- Cushions the battery of a small combat robot against shocks from below. Two lie under each battery; two a year.
- The battery is a soft lithium pouch pack, 35 × 20 × 13 mm and 14 g, lying flat.
- It lies in a walled bay, 36 × 21 inside, with a flat nylon floor.
- A strap 8 wide and 0.8 thick crosses the bay's short way at mid-length, between floor and pack, and closes over the top. It pulls the pack down and must stay free to slide when threaded.
- The pads stay in place when the battery is taken out for charging.

The strap sets the thickness. It needs 0.8 mm between floor and pack, and its own pull squeezes the foam. A pad 1.5 thick, pressed down by 0.4, still leaves 1.1, so the pack rests on foam and not on the strap.

The strap also splits the support in two. Each pad is 10 × 18, centred 11 from the middle of the bay. That leaves 2 mm to the strap's edge and 2 mm to the bay's end wall, enough to place it by hand. The 18 length carries nearly the full 20 width of the pack, so its soft pouch is not pressed along a narrow line.

Self-adhesive foam sheet stays on the floor when the pack is lifted out. The pads are cut flat from the sheet, with corners rounded to 1 so that they do not lift and peel.

CAD program (build123d, mm):

```python
"""Battery pad."""

from build123d import *

PAD_SIZE = (10, 18)
PAD_T = 1.5
PAD_R = 1

with BuildPart() as pad:
    with BuildSketch():
        RectangleRounded(*PAD_SIZE, PAD_R)
    extrude(amount=PAD_T)

result = pad.part
```
